Inside a small rover's hull, something has to carry the circuit boards above the battery and also hold the battery down. Take the hull's centre as datum, x across, y along.

Four M3 spacers stand at (±36, ±50). The main board has holes at (±45, -75) and (±45, 27). The two motor drivers have theirs at x ±6 and ±44, y 38 and 76. All boards need 6 mm of air below them. The battery, 46 x 140 mm and 0.39 kg, pushes up through a 5 mm foam pad, with 13 N in a hard landing. Leads run along both side walls, so stay within 50 mm of the centre line. At the rear, a bogie's spring sweeps to y = 81.3, so go no further than y = 80. We build five a year.

The boards weigh little, so the battery's 13 N sets the stiffness. I take a flat plate of 5052 sheet, 100 x 160 x 1.21 mm, laser-cut in one go.

Between spacers 100 mm apart, and counting only the 62 mm of metal left beside the windows, it bends 13 x 100³ / (48 x 69,000 x 9.15) = 0.4 mm. The foam pad takes that up.

Four 4.2 mm holes, the drivers' at y = 38, take self-clinching M3 standoffs. Their length counts from the sheet's underside, so 6 mm ones would leave only 6 - 1.21 = 4.8 mm of air under the boards, 1.2 mm too little. I order them 8 mm long, which leaves 6.8 mm. They leave no loose nuts over the battery. These holes are drilled, since a clinched standoff wants a rounder hole than the laser leaves. The four spacer holes are 3.4 mm.

A clinched M3 standoff wants about 6 mm from its centre to any edge, or the edge bulges and the grip is poor. The boards' other eight holes are too near for that: the drivers' four at y = 76 have 4 mm, the main board's four have 5 mm to the long edges, and two of those have only 3.7 mm to a window. The long edges can't move out toward the leads, nor the rear end toward the spring.

So these eight are plain 3.4 mm holes for short M3 spacers, 5.5 mm across flats and 7 mm long, each held by an M3 x 4 button-head screw from below with medium thread locker. Nothing is squeezed into the sheet there. The spacers' corners reach 3.2 mm from the centre, so even beside a window they stand wholly on metal. No screw head lies over the battery; the nearest are 3 mm beyond its end. The drivers stand 0.2 mm higher at the rear than at the front, which only tilts them.

The lower screws go 4 - 1.21 = 2.8 mm into these spacers, which leaves 4.2 mm for the boards' own screws. Through a 1.6 mm board, a 6 mm screw would go in 4.4 mm and meet the lower one, so I ask the boards' designer for 5 mm screws, which go in 3.4 mm.

Two windows of 19 x 70 mm save about 8.5 g. The corners are rounded at 5 mm so they don't cut the leads beside them.

The part in CadQuery (millimetres):

```python
"""Shelf."""

import cadquery as cq

SHEET_T = 1.21
CLEAR = {2: 2.4, 2.5: 2.9, 3: 3.4}


def mirrored(*points):
    return [(side * x, y) for x, y in points for side in (-1, 1)]


POSTS = mirrored((36, -50), (36, 50))
SHELF = (100, 160)
SHELF_WINDOW, SHELF_WINDOWS_AT = (19, 70), mirrored((32, -5))
STANDOFF_D = 4.2
BOARD_AT = (0, -24)
BOARD_HOLES = mirrored((45, -51), (45, 51))
DRIVERS_AT = mirrored((25, 57))
DRIVER_HOLES = mirrored((19, -19), (19, 19))


# Only the drivers' front holes lie 6 mm from every edge, as a clinched standoff wants; the others take short spacers, screwed on from below
BOARD_SEATS = [(x + u, y + v) for (x, y), holes in [(BOARD_AT, BOARD_HOLES), *[(at, DRIVER_HOLES) for at in DRIVERS_AT]] for u, v in holes]
STANDOFFS = [(x + u, y + v) for x, y in DRIVERS_AT for u, v in DRIVER_HOLES if v < 0]
SHORT_SPACERS = [at for at in BOARD_SEATS if at not in STANDOFFS]


# Carries the boards and holds the battery down.
shelf = (
    cq.Workplane("XY")
    .box(*SHELF, SHEET_T, centered=(True, True, False))
    .faces(">Z")
    .workplane(origin=(0, 0, SHEET_T))
    .pushPoints(SHELF_WINDOWS_AT)
    .rect(*SHELF_WINDOW)
    .cutThruAll()
    .edges("|Z")
    .fillet(5)
    .faces(">Z")
    .workplane(origin=(0, 0, SHEET_T))
    .pushPoints(POSTS + SHORT_SPACERS)
    .hole(CLEAR[3])
    .faces(">Z")
    .workplane(origin=(0, 0, SHEET_T))
    .pushPoints(STANDOFFS)
    .hole(STANDOFF_D)
)

result = shelf
```
